- Drives the front axle of a toy car from a small pinion.
- Datum: the car's middle plane, measured along the axle to the left.
- Axle: 2 mm steel wire, knurled under this part. A child presses the part on with less than 80 N before the axle is fitted.
- Pinion: 10 teeth, module 0.5, 20 degrees, 6.3 mm over the tips, 3.8 mm at the roots, teeth 0.87 mm thick on the pitch circle. It lies from 18.8 to 25.8 mm, at 14.7 mm centres (14.45 to 14.95).
- Deck slot: 25 mm long, from 19 to 25 mm, between 5 and 7 mm above the axle.
- A side plate's inner face lies at 28 mm; the axle needs 1 mm of end play there.
- Floor: 15 mm below the axle, with ridges of 2 mm.
- Speed: 600 rpm from 2,900 at the pinion. Torque: 15 mN m at stall.
- 20,000 a year.

The speeds ask for 4.8 to 1, so the gear has 48 teeth. It measures 25.1 mm over the tips and clears the floor by 2.45 mm. With 60 teeth it would be about 31 mm across and hit the floor.

The tooth force is only 15/12 = 1.25 N, so PP is strong enough, and moulding gives teeth, web and hub in one shot. The toothed face is 2 mm wide and runs from 21 to 23 mm. With 1 mm of play it stays on the pinion and 1 mm inside the slot. The web is thinned to 1.2 mm inside a 20 mm circle, close to the 1.3 mm rim, so the part cools evenly.

The hub is 4.6 mm across with 1 degree of draft. The gear is 6 mm long overall, ending at 27 mm, 1 mm from the side plate. That length also holds the gear square on its thin axle. The bore guides at 2.05 mm and grips at 1.95 mm over the last 3.2 mm. I estimate a push of 70 N, to be tested.

CAD program (CadQuery, mm):

```python
"""Axle gear: z runs along the axle to the left, and z = 0 is the toothed end, 21 mm from the car's middle plane."""

from math import acos, cos, degrees, hypot, radians, sin, tan
import cadquery as cq

PLY = 2
PLATE_Y = 29
MODULE, PRESSURE_ANGLE, TOOTH_DEPTH, ROOT_R = 0.5, 20, 1.25, 0.15
GEAR_TEETH, GEAR_TIP_D, GEAR_TOOTH = 48, 25.1, 0.66
GEAR_FACE, GEAR_WEB, GEAR_RIM_D, GEAR_HUB_D = 2, 1.2, 20, 4.6
GEAR_Y = 22
END_FLOAT = 1  # each way
PRESS_BORE, GUIDE_BORE, LEAD_IN = 1.95, 2.05, 0.3
PRESS_LAND = 3.2
GEAR_HUB_END = PLATE_Y - PLY / 2 - END_FLOAT  # the gear is pressed on the loose axle, until its hub covers the knurl
GEAR_HUB_L = GEAR_HUB_END - GEAR_Y + GEAR_FACE / 2
DRAFT, BLEND = 1, 0.3


def polar(radius, angle):
    return radius * cos(radians(angle)), radius * sin(radians(angle))


def gear_outline(teeth, tip_d, thickness):
    """Involute teeth; the first points along +x."""
    pitch = MODULE * teeth / 2
    base, tip, root = pitch * cos(radians(PRESSURE_ANGLE)), tip_d / 2, tip_d / 2 - TOOTH_DEPTH
    middle = (root + tip) / 2

    def half_angle(radius):
        roll, working = acos(base / radius), radians(PRESSURE_ANGLE)
        return degrees(thickness / (2 * pitch) + tan(working) - working - tan(roll) + roll)

    step = 360 / teeth
    outline = cq.Workplane("XY").moveTo(*polar(root, -half_angle(root)))
    for i in range(teeth):
        a = i * step
        outline = (
            outline
            .threePointArc(polar(middle, a - half_angle(middle)), polar(tip, a - half_angle(tip)))
            .lineTo(*polar(tip, a + half_angle(tip)))
            .threePointArc(polar(middle, a + half_angle(middle)), polar(root, a + half_angle(root)))
            .threePointArc(polar(root, a + step / 2), polar(root, a + step - half_angle(root)))
        )
    return outline.close()


def push_on_bore(length, land):
    """The bore for a 2 mm shaft: a lead-in, a loose guide, and at the far end a land that is 0.05 tight."""
    guide, tight = GUIDE_BORE / 2, PRESS_BORE / 2
    return (
        cq.Workplane("XZ")
        .polyline([(0, 0), (guide + LEAD_IN, 0), (guide, LEAD_IN), (guide, length - land - LEAD_IN), (tight, length - land), (tight, length),
                   (0, length)])
        .close()
        .revolve(360, (0, 0), (0, 1))
    )


dish = (GEAR_FACE - GEAR_WEB) / 2
root_r = GEAR_TIP_D / 2 - TOOTH_DEPTH

gear = (
    gear_outline(GEAR_TEETH, GEAR_TIP_D, GEAR_TOOTH)
    .extrude(GEAR_FACE)
    .edges("|Z")
    .filter(lambda e: hypot(e.Center().x, e.Center().y) < root_r + 0.01)
    .fillet(ROOT_R)
)
recess = cq.Workplane("XY").circle(GEAR_RIM_D / 2).circle(GEAR_HUB_D / 2).extrude(dish)
hub = (
    cq.Workplane("XY", origin=(0, 0, GEAR_FACE))
    .circle(GEAR_HUB_D / 2)
    .extrude(GEAR_HUB_L - GEAR_FACE, taper=DRAFT)
)
gear = (
    gear.cut(recess)
    .cut(recess.translate((0, 0, GEAR_FACE - dish)))
    .union(hub)
    .edges("%CIRCLE")
    .filter(lambda e: min(abs(e.Center().z - z) for z in (dish, GEAR_FACE - dish)) < 0.01)
    .fillet(BLEND)
    .cut(push_on_bore(GEAR_HUB_L, PRESS_LAND))
)

result = gear
```
